- A fixed, overhung axle on which a robot's crank swings through about 45°.
- Datum: the face of an aluminium upright, 30 mm thick, with a 50 mm reamed bore and four M10 threads on a 78 mm circle.
- Bearing in the crank: bore 40 mm, width 30.2 mm, its middle 152 mm out from the datum. The crank is located elsewhere, so this bearing must be free to move 1.5 mm each way.
- Load: 4.8 kN across the axle at the bearing.
- A 48 mm polyurethane buffer strikes the axle's side 88 mm out; it expects a round of 50 mm diameter there.
- A retaining disc with an M12 screw closes the outer end.
- Indoors. Two a year.

An overhung axle is governed by its root. With the bearing at the end of its float, 4,800 N × 134 mm bends a 50 mm round with 52 MPa, which C45 carries without heat treatment. The buffer wants 50 mm as well, so that diameter runs to the bearing's shoulder at 135.3 mm.

The piece is turned from one bar. A 10 mm pilot of 49.96 mm centres it in the upright, and a flange of 100 × 16 mm takes the four M10 screws. A 3 mm cone eases the step from flange to shaft.

The bearing seat is 39.96 mm in diameter, so that the ring slides. It is 33.2 mm long, 3 mm more than the ring, which gives the float once the disc is tight against the shaft's end. The end has an M12 thread 28 mm deep and a lead-in chamfer.

The model, in OpenSCAD:

```openscad
// Crank axle.

$fn = 96;
eps = 0.01;

PITCH = 1.75;      // M12
TAP_DRILL = 10.2;  // M12
CLEAR = 11;        // M10
DRILL_POINT = 118;
BED_X = 870;
RAIL_X = 162;
BLOCK_W = 70;
TABLE_W = 2 * RAIL_X + BLOCK_W;
UPRIGHT_T = 30;
UPRIGHT_X = BED_X - TABLE_W / 2 - UPRIGHT_T;
FLANGE_D = 100;
FLANGE_T = 16;
FLANGE_PCD = 78;
AXLE_D = 50;
PILOT_L = 10;
BORE = 40;
WIDE_RACE = 30.2;  // bearing 3208
CRANK_X = 476;
CRANK_FLOAT = 1.5;  // the crank is located elsewhere; its bearing on the axle slides so far each way
FIT = 0.04;
END_THREAD = 28;

shoulder = UPRIGHT_X - CRANK_X - WIDE_RACE - CRANK_FLOAT;
seat = WIDE_RACE + 2 * CRANK_FLOAT;
end = shoulder + seat;

// Outward from the upright's face, z = 0, where the flange lies; the pilot is below it.
function axle_shape(d) = [
    [AXLE_D - FIT - 2, -PILOT_L],
    [AXLE_D - FIT, 1 - PILOT_L],
    [AXLE_D - FIT, 0],
    [FLANGE_D - 1, 0],
    [FLANGE_D, 0.5],
    [FLANGE_D, FLANGE_T - 0.5],
    [FLANGE_D - 1, FLANGE_T],
    [AXLE_D + 6, FLANGE_T],
    [AXLE_D, FLANGE_T + 3],
    [AXLE_D, shoulder],
    [d, shoulder],
    [d, end - 1],
    [d - 2, end]
];

// Solid of revolution from (diameter, z) points, rising in z.
module turned(outside) {
    rotate_extrude()
        polygon(concat(
            [for (p = outside) [p[0] / 2, p[1]]],
            [[0, outside[len(outside) - 1][1]], [0, outside[0][1]]]
        ));
}

module bolt_circle(pcd, count, start = 45) {
    for (k = [0 : count - 1])
        rotate(start + 360 * k / count)
            translate([pcd / 2, 0, 0])
                children();
}

// Tapped hole with a drill point, going down from z = 0.
module blind_thread(size, depth) {
    r = TAP_DRILL / 2;
    drill_depth = depth + 3 * PITCH;
    rotate_extrude()
        polygon([
            [0, -drill_depth - r / tan(DRILL_POINT / 2)],
            [r, -drill_depth],
            [r, -depth],
            [size / 2, -depth],
            [size / 2, eps],
            [0, eps]
        ]);
}

difference() {
    turned(axle_shape(BORE - FIT));

    bolt_circle(FLANGE_PCD, 4)
        translate([0, 0, -eps])
            cylinder(d = CLEAR, h = FLANGE_T + 2 * eps);

    translate([0, 0, end])
        blind_thread(12, END_THREAD);
}
```
